A motor's cable plugs into this socket in the rear bell's top wall. Heights count from the body's top surface, depths backward from the stator's end face.

- Plug: enters from above into a pocket 11.1 × 4.3 × 5.1. Two ribs on its rear side, in keyways 1.5 wide and 7.5 apart, carry nubs that lock under a ledge 3.7 below the mouth.
- Four 0.64 square pins, 2.5 pitch, 0.5 off the pocket's centre toward the ribs.
- Bell: notch 13.6 wide at its floor, 7.7 deep, sides opening 2° toward the stator. The wall's inside, 1.5 below the top at that floor, rises 2° likewise.
- Coil insulator: its rim lies at -2.35 and ends 6 deep.
- Circuit board: 6 to 6.8 deep, with a tongue 10.2 wide up to -0.6.
- Plugging forces must not rest on the pins' solder.
- No more than 8 proud. Flame-retardant. 200,000 a year.

The plug's force has to go into the motor's structure. Two legs, 1.3 wide, stand on the insulator's rim and take the push. Toes beside them hook behind the bell's wall and take the pull. Small crush ribs, flattened by 0.1 as the motor closes, take up the play at the notch's sides, toward the stator and under the bell's wall.

The housing is moulded in PA6 V0 along the plug's way. The two lock windows are cored from below and the keyways from above. The bar left between them is the ledge for the nubs, so the ledge needs no side slide. A ramp over each bar leads the nub in, and the mouth is chamfered 0.4.

The two crush ribs at the notch's sides nearest the stator stand over the toes, so they run down to them, to -1.55. Ended at -1, level with the housing's underside, each would leave a gap of 0.55 above its toe. Neither half of the mould could form that gap and draw clear, and the mould would need slides for these two ribs.

The socket stands 5.5 proud. Its floor is 1.4 thick, with 0.6 square holes that grip the 0.64 pins. A recess between two heels clears the board's tongue by 0.3 at each side.

The part in build123d (millimetres):

```python
"""Connector housing. z = 0 is level with the top of the body; y = 0 lies 3.7 behind the stator's end face. +y faces the back of the motor, from which REAR_L, RING_AT, SOCKET_AT and SILL count. Crush ribs hold it in the notch, against the sill and on the insulator."""

from math import radians, sin, tan
from build123d import *

FRAME = 56.4
REAR_L = 11
MOULD_DRAFT = 0.5
ROOM = 26.7
ROOM_DRAFT = 2
YOKE = 25.3
LINED = 0.25
WALL = 0.8
LIP_H = 6
RING_OUT = YOKE - LINED + WALL
RING_AT = REAR_L - LIP_H
LEAD_IN = 0.4
SOCKET_T, SOCKET_H, STEP_T, STEP_H, RIB_T, RIB_H = 6.6, 5.5, 0.7, 3, 0.2, 4.5
SOCKET_W, SOCKET_SUNK, RIB_W, RIB_PITCH, LEG_W, TOE, NOTCH_PLAY, CLEAR = 13.4, 1, 1, 11, 1.3, 0.8, 0.1, 0.3
CRUSH, CRUSH_W, CRUSH_PITCH = 0.1, 0.6, 15  # ribs that the closing bell flattens by CRUSH
PLUG_W, PLUG_T, PLUG_IN, KEY_W, KEY_H, PIN_OFF = 11.1, 4.3, 5.1, 1.5, 3.1, 0.5  # 4-way XH 2.5 plug, its contacts off centre toward the keys
LOCK_H, RAMP, RAMP_H, RAMP_ANGLE = 1.4, 0.3, 0.5, 35  # windows for the plug's lock nubs, and the ramps over them
PINS = 4
PIN_PITCH = 2.5
PIN_SEAT = 0.6
BOARD_OUT = 27.6
TONGUE_W = 10.2
SOCKET_AT = 7.3
SILL = SOCKET_AT - SOCKET_T / 2 - STEP_T
LEG_T, LEG_DOWN = SOCKET_AT + SOCKET_T / 2 - RING_AT, FRAME / 2 - RING_OUT
KEY_PLACES = GridLocations((PINS - 1) * PIN_PITCH, 0, 2, 1).locations
ON_BASE = (Align.CENTER, Align.CENTER, Align.MIN)


def lean(height, angle):
    return height * tan(radians(angle))


def drafted(sketch, start, end, angle):
    """A sketch extruded from one height to another, its sides leaning in by the draft angle."""
    base = Plane.XY.offset(start)
    with BuildPart() as prism:
        extrude(base * sketch, amount=end - start, dir=(0, 0, 1))
        draft(prism.faces().filter_by(Plane.XY, reverse=True), base, angle if end > start else -angle)
    return prism.part


def plug_room():
    """The plug's pocket and two keyways for its ribs, all chamfered at the mouth; each keyway ends in a ramp for a lock nub."""
    with BuildSketch() as pocket:
        Rectangle(PLUG_W, PLUG_T)
    with BuildSketch() as keyway, Locations((0, SOCKET_T / 2)):
        Rectangle(KEY_W, PLUG_T)
    with BuildSketch() as ramp:
        Rectangle(KEY_W - 2 * lean(KEY_H, MOULD_DRAFT), PLUG_T / 2 + RAMP, align=(Align.CENTER, Align.MIN))
    with BuildPart() as room:
        for shape, places, depth in ((pocket, [Pos()], PLUG_IN), (keyway, KEY_PLACES, KEY_H)):
            with Locations(*places):
                add(drafted(shape.sketch, SOCKET_H - LEAD_IN, SOCKET_H - depth, MOULD_DRAFT))
                add(drafted(shape.sketch, SOCKET_H - LEAD_IN, SOCKET_H, -45))
        with Locations(*KEY_PLACES):
            add(drafted(ramp.sketch, SOCKET_H - KEY_H, SOCKET_H - KEY_H - RAMP_H, RAMP_ANGLE))
    return room.part


def lock_windows():
    """Cored from below; the plug's nubs snap under the bars that stay between windows and keyways."""
    with BuildPart() as windows, Locations((0, PLUG_T / 2 - RAMP, -SOCKET_SUNK)), Locations(*KEY_PLACES):
        Box(KEY_W, (SOCKET_T - PLUG_T) / 2 + STEP_T + RAMP, SOCKET_SUNK + SOCKET_H - PLUG_IN + LOCK_H, align=(Align.CENTER, Align.MIN, Align.MIN))
    return windows.part


def tongue_room():
    """The recess for the board's tongue, between the two heels that bear on the bell's sill."""
    with BuildPart() as room, Locations((0, LEG_T - SOCKET_T / 2, -SOCKET_SUNK)):
        Box(TONGUE_W + 2 * CLEAR, RING_AT - SILL, BOARD_OUT + CLEAR + SOCKET_SUNK - FRAME / 2, align=(Align.CENTER, Align.MIN, Align.MIN))
    return room.part


toe_y, rib_in = (LEG_T - SOCKET_T) / 2, CRUSH_W * sin(radians(45)) - CRUSH
wall = ROOM + lean(SOCKET_AT - toe_y - SILL, ROOM_DRAFT) - FRAME / 2
in_notch = [(along, SOCKET_W + 2 * (NOTCH_PLAY + lean(along - SILL, ROOM_DRAFT) - rib_in)) for along in (SILL + LEG_W, REAR_L - LEG_W)]
with BuildSketch() as shell:
    Rectangle(SOCKET_W, SOCKET_T)
with BuildSketch() as step, Locations((0, SOCKET_T / 2)):
    Rectangle(SOCKET_W, 2 * STEP_T)
with BuildSketch() as rib:
    Rectangle(RIB_W, SOCKET_T + 2 * RIB_T)
with BuildPart() as housing:
    add(drafted(shell.sketch, -SOCKET_SUNK, SOCKET_H, MOULD_DRAFT))
    add(drafted(step.sketch, -SOCKET_SUNK, STEP_H, MOULD_DRAFT))
    with GridLocations(RIB_PITCH, 0, 2, 1):
        add(drafted(rib.sketch, -SOCKET_SUNK, RIB_H, MOULD_DRAFT))
    add([plug_room(), lock_windows(), tongue_room()], mode=Mode.SUBTRACT)
    with Locations((0, toe_y, -LEG_DOWN)):
        with GridLocations(SOCKET_W - LEG_W, 0, 2, 1):  # legs stand on the insulator and take the plug's push
            Box(LEG_W, LEG_T, LEG_DOWN - SOCKET_SUNK, align=ON_BASE)
        with GridLocations(SOCKET_W + LEG_W, 0, 2, 1):  # toes behind the bell's wall take its pull
            Box(LEG_W, LEG_T, TOE, align=ON_BASE)
    with Locations((0, toe_y, wall - rib_in)), GridLocations(CRUSH_PITCH, 0, 2, 1):
        Box(CRUSH_W, LEG_T - CRUSH_W, CRUSH_W, rotation=(-ROOM_DRAFT, 45, 0))
    ends = (SOCKET_SUNK, LEG_DOWN - TOE, SOCKET_SUNK)  # the second pair runs down to the toes, so that the mould needs no slides
    for (along, apart), end in zip((*in_notch, (REAR_L - rib_in, RIB_PITCH)), ends):
        with Locations((0, SOCKET_AT - along, -end / 2)), GridLocations(apart, 0, 2, 1):
            Box(CRUSH_W, CRUSH_W, end, rotation=(0, 0, 45))
    with Locations((0, PIN_OFF)), GridLocations(PIN_PITCH, 0, PINS, 1):
        Box(PIN_SEAT, PIN_SEAT, SOCKET_H, mode=Mode.SUBTRACT)

result = housing.part
```
